We need the plate that closes a mobile robot's chassis and carries its tower, 50 a year. From the plate's middle, x across and y to the rear: it lies on two wall edges at x ±99 to ±104, running to y ±195, and on flanges with M5 threads at (±50, ±147). Two slotted bars, 30 wide and 400 long, lie across it at y ±100 and take M6 nuts anywhere along their length. The tower weighs 540 N on them and may be pushed sideways with 100 N, 1.05 m above the plate. Bundles of leads 46 x 20 pass at (±136, 141), long side fore and aft, and hoses in 16 mm bushes at (±168, 130). A small socket holder is held by two 3.5 mm screws at (-194, 141) and (-194, 159). Covers leave 230 mm each side.

Weight goes straight from the bars through the plate into the walls, so the side push decides the thickness. It makes 105 N m, and the tower's weight about the far wall takes back 56. The remaining 49 N m lifts the bars' near ends with about 100 N each. I put the M6 screws at x ±135, outside the walls, where their lever is long. From there to the nearest flange screw is 97 mm, so a strip about 100 mm wide bends with 10 N m. At 3.04 mm that is some 65 MPa, well inside what 5052 stands.

A flat blank, laser-cut with all its holes in one pass, does the whole job. It is 410 × 400 mm, so the bars are supported over their full length and the wall edges are covered. The corners are rounded to 40 mm. Powder coat protects it from drips off the tower.

The model, in build123d:

```python
"""Top deck."""

from build123d import *

CHASSIS_T = 3.04
CLEAR = {3: 3.4, 4: 4.5, 5: 5.5, 6: 6.6, 8: 9, 10: 10.5}
HATCH_Y = 125
HOLDER_FOOT = [(-194, HATCH_Y + dy) for dy in (16, 34)]
WALL_HALF = 195
BULKHEAD_Y = 165
FLANGE_HOLE = 18
TIE_Y = BULKHEAD_Y - FLANGE_HOLE  # screw line through the bulkheads' flanges
TIE_X = 50
BAR_Y, BAR_L, BAR_SCREW_X = 100, 400, 135
SMALL_WAY_D = 16
HOSE_WAYS = [(s * 168, 130) for s in (1, -1)]
TRUNK_WAYS = [(s * 136, 141) for s in (1, -1)]
TRUNK = (46, 20)


def grid(size, middle=(0, 0)):
    return [(middle[0] + a * size[0] / 2, middle[1] + b * size[1] / 2) for a in (1, -1) for b in (1, -1)]


def punch(d, points):
    """Round holes in the sketch being drawn."""
    with Locations(*points):
        Circle(d / 2, mode=Mode.SUBTRACT)


def trunk_ways(points=TRUNK_WAYS, turn=90):
    with Locations(*points):
        SlotOverall(*TRUNK, rotation=turn, mode=Mode.SUBTRACT)


with BuildPart() as deck:
    with BuildSketch():
        RectangleRounded(BAR_L + 10, 2 * WALL_HALF + 10, 40)
        punch(CLEAR[5], grid((2 * TIE_X, 2 * TIE_Y)))
        punch(CLEAR[6], grid((2 * BAR_SCREW_X, 2 * BAR_Y)))
        punch(CLEAR[3] + 0.4, HOLDER_FOOT)
        punch(SMALL_WAY_D, HOSE_WAYS)
        trunk_ways()
    extrude(amount=CHASSIS_T)

result = deck.part
```
